- In a robot's spring balancer, a hollow rod slides over a fixed tube. This part sits on the tube's end and keeps the rod central.
- Datum: the tube's free end. Its last 40 mm is a seat of 50.08 mm, which ends at a shoulder of 54 mm.
- The rod is steel, with a honed bore of 58 mm.
- Stroke about 140 mm, at up to 0.24 m/s, reversing with every move of the arm.
- Side load: allow 2 kN at the piston, about 3% of the springs' 61 kN, since coil springs never push quite straight. The piston is on the rod's tail; at full stroke, where the springs reach 61 kN, they bear on it 260 mm behind the middle of the seat, toward the lid.
- The rod's outside runs in a guide ring in the housing, 62 mm ahead of the middle of the seat.
- The tube is steel with a 40 mm bore, held in the housing's lid. From there to the middle of the seat it stands free for 430 mm.
- It must not creep off the tube, and cannot be reached without opening the balancer.
- Closed housing, free of dust.
- 1,000 a year.

The rod's honed bore is the costly surface, so the bush should be what wears. Phosphor bronze runs well against greased steel and needs only turning. Dry, it would wear fast and could score the bore, and nothing feeds it later: the rod's bore must be coated with grease before the balancer is closed.

The bore is 50 mm. On the 50.08 mm seat that is a firm press fit, backed by retaining compound; these two keep it from creeping off, and the tube's shoulder stops it the other way. The outside is 57.7 mm, 0.3 mm less than the rod's bore; pressing on takes up a few hundredths of that. It stands 1.85 mm proud of the tube, but with the seat only 62 mm from the guide ring that would not keep the tube off the rod. The side load acts 322 mm from the ring, so the bush would have to take 2 × 322 / 62 = 10 kN. The tube would bend about 4.5 mm under that, and the rod's tail, which has 2 mm of room, would rub on the tube first.

The tube's designer is therefore asked to make the tube 240 mm shorter, which brings the seat and its shoulder that much nearer the lid. The bush is drawn for that seat, and still lies inside the rod at full stroke.

It uses the seat's full 40 mm. On the moved seat, 302 mm from the guide ring, it takes 2 × 322 / 302 = 2.1 kN. The tube then stands free for 430 − 240 = 190 mm and bends 4.5 × 2.1 / 10 × (190 / 430)³ = 0.08 mm, well within the 2 mm of room at the rod's tail. Over 57.7 × 40 mm, the pressure is 0.9 MPa, low for greased bronze at this speed. The edges have 0.5 mm chamfers, to start the press fit and to keep the ends from scraping the rod.

The part in FreeCAD (millimetres):

```python
"""Guide bush. z = 0 is its end at the tube's shoulder; z = 40 is its end toward the tube's free end."""

import FreeCAD as App
import Part
from FreeCAD import Vector

outside = 57.7
inside = 50
length = 40
edge = 0.5

bush = Part.makeCylinder(outside / 2, length).cut(Part.makeCylinder(inside / 2, length))

# every outer corner chamfered
rims = [e for e in bush.Edges if isinstance(e.Curve, Part.Circle)]
result = bush.makeChamfer(edge, rims)
Part.show(result)
```
